- The part carries the flux of the flyback transformer that feeds a motor drive's electronics from its DC bus. Two identical parts close round one coil, so 40,000 drives a year need 80,000.
- Datum: the coil's axis and its mid-length.
- Bobbin, ETD 29 pattern: bore 10 mm, length 21 mm, cheeks 21.6 mm in diameter. Beyond each cheek, rests 4.75 mm below the axis carry the core, between 10.5 and 14.5 mm from mid-length.
- Primary: 110 turns, about 2.4 mH. The supply must store its energy without saturating.
- The nearest pin of the touch-safe output is 0.8 mm thick and stands 23.5 mm sideways from the axis. Keep 8 mm between it and the core.

A switched flux would heat solid steel with eddy currents, so I use MnZn ferrite, pressed along the legs and fired. All its sides then run in the direction of pressing, and one shape serves both ends.

The centre leg is 9.48 mm thick, which leaves 0.26 mm all round in the bobbin's bore. Its section is 70.6 mm². I grind it back by 0.25 mm, so a pair has a gap of 0.5 mm inside the coil: 4π × 10⁻⁷ × 110² × 70.6 × 10⁻⁶ / 0.0005 = 2.1 mH. Field spreading round the gap adds some more. The outer legs are ground flat, as they meet.

The back carries half the flux. At 4.8 x 9.5 mm it has 45.6 mm² for the 35.3 mm² it needs. The window is 22.7 mm wide and 11 mm deep, which clears the cheeks by about 0.5 mm. The overall width of 29.8 mm leaves 23.5 − 0.4 − 14.9 = 8.2 mm to the safe pin.

CAD program (build123d, mm):

```python
"""Transformer core. Half of the pair; the faces that meet lie on z = 0."""

from build123d import *

ETD_WIDTH, ETD_HALF, ETD_LEG, ETD_WINDOW, ETD_DEPTH = 29.8, 15.8, 9.5, 22.7, 11  # core ETD 29
AIR_GAP = 0.5
PLANES = {"X": (Plane.YZ, Vector(1, 0, 0)), "Y": (Plane.XZ, Vector(0, 1, 0)), "Z": (Plane.XY, Vector(0, 0, 1))}
ORIGIN = [(0, 0)]


def tiles(size, places=ORIGIN, radius=0):
    with BuildSketch() as sketch:
        with Locations(*places):
            Rectangle(*size[:2])
        if radius:
            fillet(sketch.vertices(), radius)
    return sketch.sketch


def discs(diameter, places=ORIGIN):
    with BuildSketch() as sketch:
        with Locations(*places):
            Circle(diameter / 2)
    return sketch.sketch


def pad(sketch, start, end, axis="Z", lean=0, mode=Mode.ADD, radius=0):
    """Extrudes a sketch from start to end along an axis; its sides draw in by lean degrees on the way, and radius rounds its far edges."""
    plane, way = PLANES[axis]
    root = Plane(origin=way * start, z_dir=way * (end - start))
    solids = []
    for face in (Pos(root.origin) * plane.location * sketch).faces():
        solid = Solid.extrude(face, way * (end - start))
        if lean:
            solid = solid.draft([side for side in solid.faces() if abs(side.normal_at().dot(way)) < 0.5], root, lean)
        if radius:
            solid = solid.fillet(radius, solid.faces().sort_by(Axis(root.origin, root.z_dir))[-1].edges())
        solids.append(solid)
    add(solids, mode=mode)


def pocket(sketch, start, end, axis="Z", lean=0, radius=0):
    pad(sketch, start, end, axis, lean, Mode.SUBTRACT, radius)


with BuildPart() as part:
    pad(tiles((ETD_WIDTH, ETD_LEG), radius=0.5), 0, ETD_HALF)
    pocket(discs(ETD_WINDOW), 0, ETD_DEPTH)
    pad(discs(ETD_LEG - 0.02), AIR_GAP / 2, ETD_DEPTH)  # the centre leg is ground back for the air gap

result = part.part
```
